Keys scrape the edge of a keyhole, so each of a desk's four locked drawers needs a guard let into its front, 96 a year. The drawer fronts are dark wood, 20 mm thick, and the guard must lie flush so that nothing catches. The key has a 5 mm shank and enters with its bit pointing down. The bit is 2 mm thick and reaches 11 mm from the shank's axis. The key also serves as the drawer's pull, but it bears on the lock, not on the guard. People should find the keyhole at a glance in a dim room.

Maple is hard enough for the scrape of a key, and its pale colour marks the keyhole on a dark front. The guard is a shield just under 20 mm wide and about 33 high, cut on the router from 3 mm stock and varnished. At 3 mm it leaves 17 mm of the front behind it.

The keyhole is a plain upright slot, 8 mm wide and 20 high. Its upper end is round about the shank's axis, which leaves 1.5 mm around the shank, and the bit passes below with room to spare.

The shield's points are rounded to 2 mm and its flanks to 18. A 4 mm cutter can therefore follow the same outline in the drawer front, and the guard drops into its recess and is glued without any corner being cut by hand.

CAD program (FreeCAD, mm):

```python
"""Escutcheon."""

import math

import FreeCAD as App
import Part
from FreeCAD import Vector

KEYHOLE_W = 8
KEYHOLE_H = 20
SHIELD_T = 3
SHIELD = [(0, 17, 2), (-10, 13, 2), (-9, -7, 18), (0, -17, 2), (9, -7, 18), (10, 13, 2)]


def shape(points):
    """An outline through points (x, y) or (x, y, corner radius)."""
    corners = [Vector(p[0], p[1], 0) for p in points]
    ends = []
    arcs = []
    for i, p in enumerate(points):
        corner = corners[i]
        if len(p) == 2:
            ends.append((corner, corner))
            arcs.append(None)
            continue
        radius = p[2]
        back = (corners[i - 1] - corner).normalize()
        ahead = (corners[(i + 1) % len(corners)] - corner).normalize()
        half = back.getAngle(ahead) / 2
        start = corner + back * (radius / math.tan(half))
        end = corner + ahead * (radius / math.tan(half))
        middle = corner + (back + ahead).normalize() * (radius / math.sin(half) - radius)
        ends.append((start, end))
        arcs.append(Part.Arc(start, middle, end).toShape())

    edges = []
    for i, arc in enumerate(arcs):
        if arc:
            edges.append(arc)
        edges.append(Part.LineSegment(ends[i][1], ends[(i + 1) % len(ends)][0]).toShape())
    return Part.Face(Part.Wire(edges))


r = KEYHOLE_W / 2
y = KEYHOLE_H / 2 - r
keyhole = Part.Face(Part.Wire([
    Part.LineSegment(Vector(r, -y, 0), Vector(r, y, 0)).toShape(),
    Part.Arc(Vector(r, y, 0), Vector(0, y + r, 0), Vector(-r, y, 0)).toShape(),
    Part.LineSegment(Vector(-r, y, 0), Vector(-r, -y, 0)).toShape(),
    Part.Arc(Vector(-r, -y, 0), Vector(0, -y - r, 0), Vector(r, -y, 0)).toShape(),
])).extrude(Vector(0, 0, -SHIELD_T))

escutcheon = shape(SHIELD).extrude(Vector(0, 0, -SHIELD_T)).cut(keyhole)

result = escutcheon
Part.show(result)
```
